Design the near side of a robot's turning column and of the low cable box behind it. Datum: turning axis and top of the foot plate; x rearward, z up. The outer plane lies 205 mm from the middle.

- The column runs from x = -445 to -45 and up to z = 978. The box runs back to x = 150 and up to z = 208.
- At the front, a wall 270 mm wide, with one window 200 mm wide and 300 high about z = 268 and another 250 wide and 180 high about z = 608, closes the middle, flush at x = -445. Over it lies a cover with five M6 screws on this side, 50 mm in from the outer plane, at z = 89, 289, 489, 689 and 889.
- A pivot pin with a 90 mm flange seats on a plate inside this part, at (-335, 918), and must come out sideways.
- A hand must reach the cables at (52, 110).
- A circuit board hangs inside on two M4 screws, at (-125, 618) and (-125, 678).
- Crash stops twist the column by 13 kN·m; its walls' centres enclose 0.159 m².
- 150 a year, in cardboard dust.

Side and front corner come from one piece of 6.35 mm S235, laser-cut and bent once. The front edge folds inward with a 16 mm inside radius and reaches 70 mm in from the outer plane. There it meets the 270 mm front wall and carries the five M6 threads of the cover, so no separate frame is needed.

The outline steps down behind the column to follow the box. Its rear and the box's top stand 6 mm proud of the closing sheet, which leaves a corner for a weld.

Openings follow access. A 96 mm hole passes the pin's 90 mm flange with 3 mm all round. A 100 mm hole opens on the cables, with four M6 threads on a 150 mm square for a dust cover. Two 4.5 mm holes take the board's screws.

Twist puts 13,000 / (2 × 0.159) = 41 N/mm into the column's wall, or 6.4 MPa. Beside the front wall's wider window only a strip 80 mm wide is left on either side, 70 of it this part's folded edge. Each strip carries 41 × 404 / 2 = 8.3 kN, which over half the window's height bends it with 8.3 × 0.09 = 0.75 kN·m. Taken alone, without the side wall's help, it sees 110 MPa, against a yield of 235. Beside the taller window the strips are 105 mm wide, but half its height is 150 mm, so they bend with 8.3 × 0.15 = 1.24 kN·m and see 106 MPa. At both windows the thickness serves strength; elsewhere it serves stiffness and threads.

The part in build123d (millimetres):

```python
"""Near side. X is the brief's x; Y is the height above the floor, 742 more than the brief's z; Z points outward from the wall's inner face."""

import math
from typing import NamedTuple
from build123d import *

def plus(a, b):
    return a[0] + b[0], a[1] + b[1]


def grid(dx, dy, o=(0, 0)):
    return [(o[0] + a * dx / 2, o[1] + b * dy / 2) for a, b in ((-1, -1), (1, -1), (1, 1), (-1, 1))]


WALL = 6.35
STAND_H, TABLE_H = 505, 215  # floor to base face; base face to turntable top
TABLE_Z = STAND_H + TABLE_H
SHOULDER = (-160, 1850)
TRUNNION_ON_CHEEK = (-175, -190)
TRUNNION = plus(SHOULDER, TRUNNION_ON_CHEEK)
SMALL_CAP = 90
COLUMN_HALF = 205
PITCH = {3: 0.5, 4: 0.7, 5: 0.8, 6: 1, 8: 1.25, 10: 1.5, 12: 1.75, 16: 2, 20: 2.5, 25: 1.5, 32: 1.5, 40: 1.5, 45: 1.5}
CLEAR = {4: 4.5, 5: 5.5, 6: 6.6, 8: 9, 10: 11, 12: 13.5, 16: 17.5, 20: 22}


class Holes(NamedTuple):
    """Like holes in one face. kind: drill, tap, ream, flat (a counterbore), pocket (milled) or seat (bored to a fit).
    cored: what is open before machining; under: how far the face lies below what a tool holder must clear; lead: the lead-in chamfer; fine: a fine pitch."""
    what: str
    kind: str
    plane: Plane
    points: list
    d: float
    depth: float
    through: bool = False
    cored: float = 0
    under: float = 0
    lead: float = 0
    fine: float = 0

    def pitch(self):
        return self.fine or PITCH[self.d]

    def spots(self):
        return [self.plane.from_local_coords(p) for p in self.points]

    def tapped(self):
        return self.depth + 2.2 * self.pitch() * self.through

    def full(self):
        return self.depth + (2 * self.pitch() if self.kind == "tap" else 1 if self.kind == "ream" else 0) * (not self.through)

    def drilled(self, d):
        return round(self.full() + 0.3 * d + self.through * (3 * self.pitch() if self.kind == "tap" else 2), 2)


def top(z):
    return Plane((0, 0, z), (1, 0, 0), (0, 0, 1))


def end(x):
    """The face at x that looks away from the middle; its points are (y, z) for x > 0 and (y, -z) for x < 0."""
    return Plane((x, 0, 0), (0, 1, 0), (math.copysign(1, x), 0, 0))


def machine(features):
    """Cuts the features out of the part that is being built. Blind taps and reamed holes are drilled on past their depth."""
    for h in features:
        r = h.d / 2
        line = [(0, 0.5), (r + h.lead, 0.5), *([(r + h.lead, 0), (r, -h.lead)] if h.lead else []), (r, -h.depth - 0.5 * h.through)]
        if h.kind in ("tap", "ream") and not h.through:
            core = round(h.d - h.pitch(), 1) / 2 if h.kind == "tap" else r - 0.15
            line += [(core, -h.depth), (core, -h.full())]
        tool = Solid.revolve(half_section([*line, (0, line[-1][1])]), 360, Axis.Z)
        add([h.plane.location * Pos(p) * tool for p in h.points], mode=Mode.SUBTRACT)


def half_section(points):
    return Face(Wire.make_polygon([(r, 0, z) for r, z in points]))


def rounded(corners):
    """A flat outline through corners (x, y, radius)."""
    with BuildSketch() as sketch:
        Polygon(*[c[:2] for c in corners], align=None)
        for x, y, r in corners:
            if r:
                fillet(sketch.vertices().sort_by_distance((x, y, 0))[0], r)
    face = sketch.face()
    return face if face.normal_at().Z > 0 else -face


class Bend(NamedTuple):
    """A bend that starts at (x, y) of the flat, across the way (degrees) in which its flange lies; a positive angle folds up."""
    start: tuple
    way: float
    angle: float
    radius: float
    thickness: float

    def k(self):
        return 0.38 if self.radius <= self.thickness else 0.43 if self.radius <= 3 * self.thickness else 0.5

    def length(self):
        return math.radians(abs(self.angle)) * (self.radius + self.k() * self.thickness)


def folded(flat, bends, features=()):
    """Sheet metal: the flat, folded at each bend in turn, the outermost first."""
    t = bends[0].thickness
    sheet = extrude(flat, t, dir=(0, 0, 1), mode=Mode.PRIVATE).solid()
    for b in bends:
        frame = Pos(b.start) * Rot(0, 0, b.way)
        sheet = sheet.moved(frame.inverse())
        stays, flange = sheet.split(Plane.YZ, Keep.BOTTOM), sheet.split(Plane.YZ.offset(b.length()), Keep.TOP)
        hinge = Axis((0, 0, t + b.radius if b.angle > 0 else -b.radius), (0, -1 if b.angle > 0 else 1, 0))
        edge = flange.translate((-b.length(), 0, 0))
        root = edge.faces().filter_by(Plane.YZ).sort_by(Axis.X)[0]
        sheet = stays.fuse(Solid.revolve(root, abs(b.angle), hinge), edge.rotate(hinge, abs(b.angle))).clean().solid().moved(frame)
    with BuildPart() as piece:
        add(sheet)
        machine(features)
    return piece.part


COLUMN_FRONT, COLUMN_REAR, BOX_REAR = -445, -45, 150
TURRET_FOOT_T = 22  # thickness of the foot plate, on whose top this part stands
COLUMN_FOOT = TABLE_Z + TURRET_FOOT_T
BOX_TOP = 950
COLUMN_TOP = 1720
CORNER, FRONT_FLANGE = 16, 70
COVER_SCREWS = [(y, z) for y in (-155, 155) for z in (-400, -200, 0, 200, 400)]
COVER_Z = (COLUMN_FOOT + COLUMN_TOP) / 2
BOARD_AT, BOARD_SPAN = (-125, 1390), 60
CLAMP_AT = (-385, 1380)  # holds the shoulder motor's cables
GROMMET, SWITCH_GROMMET_AT = 40, (-220, 1430)  # the shoulder switches' leads come in through the far side
SIDE_COVER_AT, HAND_HOLE = (52, 852), 100  # the side cover opens on the harness where it leaves the reducer
SIDE_COVER_SCREWS = grid(150, 150, SIDE_COVER_AT)


def side_sheet(near):
    """Flat, bend and holes of a side wall, drawn in x and z; its front edge is folded in to carry the cover."""
    corner = Bend((COLUMN_FRONT + CORNER + WALL, 0), 180, -90 if near else 90, CORNER, WALL)
    front = corner.start[0] - corner.length() - (FRONT_FLANGE - CORNER - WALL)
    flat = rounded([(front, COLUMN_FOOT, 0), (BOX_REAR + 6, COLUMN_FOOT, 0), (BOX_REAR + 6, BOX_TOP + 6, 20), (COLUMN_REAR + 6, BOX_TOP + 6, 20), (COLUMN_REAR + 6, COLUMN_TOP, 10), (front, COLUMN_TOP, 0)])
    flat -= Pos(TRUNNION) * Circle(SMALL_CAP / 2 + 3)
    flat -= Pos(SIDE_COVER_AT) * Circle(HAND_HOLE / 2) if near else Pos(SWITCH_GROMMET_AT) * Circle(GROMMET / 2)
    inward = COLUMN_HALF - COVER_SCREWS[-1][0]
    holes = [Holes("cover screws", "tap", end(COLUMN_FRONT), [(COVER_Z + z, inward - WALL if near else -inward) for y, z in COVER_SCREWS if y > 0], 6, WALL, True)]
    board = [Holes("board screws", "drill", top(WALL), [plus(BOARD_AT, (0, s * BOARD_SPAN / 2)) for s in (-1, 1)], CLEAR[4], WALL, True)]
    cover = [Holes("side cover screws", "tap", top(WALL), SIDE_COVER_SCREWS, 6, WALL, True)]
    return flat, [corner], holes + (board + cover if near else [Holes("cable clamp screw", "tap", top(WALL), [CLAMP_AT], 6, WALL, True)])


result = folded(*side_sheet(True))
```
